The vertical axis of a dispensing robot needs a guard over its front and sides; 300 a year. Datum: centre of the back plate's front face at its foot (y up, z forward).

- Back plate: 12 mm thick, 104 mm wide to y 365, then 120 mm to y 572, where a separate cap closes the top. Up to y 120 its left edge is cut back to x −46.
- M3 threads face outward at x ±60: y 12 and 296 at z 16, y 400 and 560 at z −6.
- A slide, 50 mm wide, moves inside, up to z 87. Its tool plate, equally wide, stands out to z 99 and rises to y 92.
- At the end of travel another cover comes in from the left to x −49, between y 15 and 105, as far forward as z 0.
- A grease nipple moves with the slide and faces left. At the top of the stroke it is at y 307, z 46, and must be reachable there with the guard on.
- The guard comes off forward. It is in full view and covers wiring; if it is metal, it must be earthed.

Front and two sides make a channel: one blank of 2 mm 5052 sheet with two bends, painted white. It draws off forward after eight M3 screws, whose toothed washers can bite through the paint for the earth.

Inside it is 120.1 mm wide, to slip over the threads' faces at x ±60. The front stands at z 92, so its inner face clears the slide by 3 mm. The tool plate stands further out, so the front has a notch from the foot, 54 mm wide and 97 mm high. That leaves 2 mm each side and 5 mm above the plate at its highest.

Up to y 365 both sides start only at z 8. This lets the neighbouring cover pass behind the left one with 8 mm to spare. Above that the sides reach back over the plate's edges and screw into them.

A 10 mm hole on the left faces the nipple when the slide is at the top of its stroke, and takes a rubber plug. The length is 571.5 mm, which leaves the cap 0.5 mm.

The model, in CadQuery:

```python
"""Z cover."""

import cadquery as cq

CLEARANCE = {3: 3.4, 4: 4.5, 5: 5.5, 6: 6.6, 8: 9}

LIMIT_TRIP = 2
END_BLOCK_L = 20
BUFFER_L = 8
BUFFER_SEAT = 3
BUFFER_OUT = BUFFER_L - BUFFER_SEAT
SMALL_FLANGE = (40, 26, 8)
HOOD_GAP = 0.5
Z_STROKE, Z_RUN_OUT = 150, 4  # from 400 mm/s the drive stops in 3
Z_OVERTRAVEL = LIMIT_TRIP + Z_RUN_OUT
Z_COVER_D, Z_COVER_H, Z_COVER_T, Z_COVER_R = 104, 572, 2, 8
Z_NOTCH, Z_STEP_Y, Z_STEP_Z = (54, 97), 365, 8  # below the step the cover's sides are shallower
Z_LOW_SCREW_YS, Z_LOW_SCREW_Z, Z_HIGH_SCREW_YS = (12, 296), 16, (400, 560)
BACK_T = 12
BACK_W = 120
Z_COVER_W = BACK_W + 2 * Z_COVER_T + 0.1
Z_FRONT = Z_COVER_D - BACK_T
Z_SCREW_Z = 46
Z_END_Y = 2
Z_CARRIAGE_L = 120
Z_FIRST_PLACE = Z_END_Y + END_BLOCK_L + BUFFER_OUT + Z_OVERTRAVEL + Z_CARRIAGE_L / 2
Z_PLACE = Z_FIRST_PLACE + Z_STROKE
Z_GREASE_AT, Z_GREASE_D = (Z_PLACE + Z_CARRIAGE_L / 2 + SMALL_FLANGE[2] / 2, Z_SCREW_Z), 10  # opposite the nut's nipple, with the slide at the top of its stroke

Z_COVER_SCREWS = [(y, Z_LOW_SCREW_Z) for y in Z_LOW_SCREW_YS] + [(y, -BACK_T / 2) for y in Z_HIGH_SCREW_YS]


def arch(width, low, top, radius, length):
    return (
        cq.Workplane("XY", origin=(0, 0, low))
        .box(width, length, top - low, centered=(True, False, False))
        .edges("|Y and >Z")
        .fillet(radius)
    )


length = Z_COVER_H - HOOD_GAP
cover = arch(Z_COVER_W, -BACK_T, Z_FRONT, Z_COVER_R, length).cut(
    arch(Z_COVER_W - 2 * Z_COVER_T, -BACK_T, Z_FRONT - Z_COVER_T, Z_COVER_R - Z_COVER_T, length)
)

notch = (
    cq.Workplane("XY", origin=(0, 0, Z_FRONT - Z_COVER_T))
    .box(Z_NOTCH[0], 2 * Z_NOTCH[1], Z_COVER_T, centered=(True, True, False))
    .edges("|Z")
    .fillet(Z_COVER_T)
)
step = cq.Workplane("XY", origin=(0, 0, -BACK_T)).box(
    Z_COVER_W, Z_STEP_Y, Z_STEP_Z + BACK_T, centered=(True, False, False)
)
grease = (
    cq.Workplane("YZ", origin=(-Z_COVER_W / 2, 0, 0))
    .center(*Z_GREASE_AT)
    .circle(Z_GREASE_D / 2)
    .extrude(Z_COVER_T)
)
screws = (
    cq.Workplane("YZ")
    .pushPoints(Z_COVER_SCREWS)
    .circle(CLEARANCE[3] / 2)
    .extrude(Z_COVER_W, both=True)
)

result = cover.cut(notch).cut(step).cut(grease).cut(screws)
```
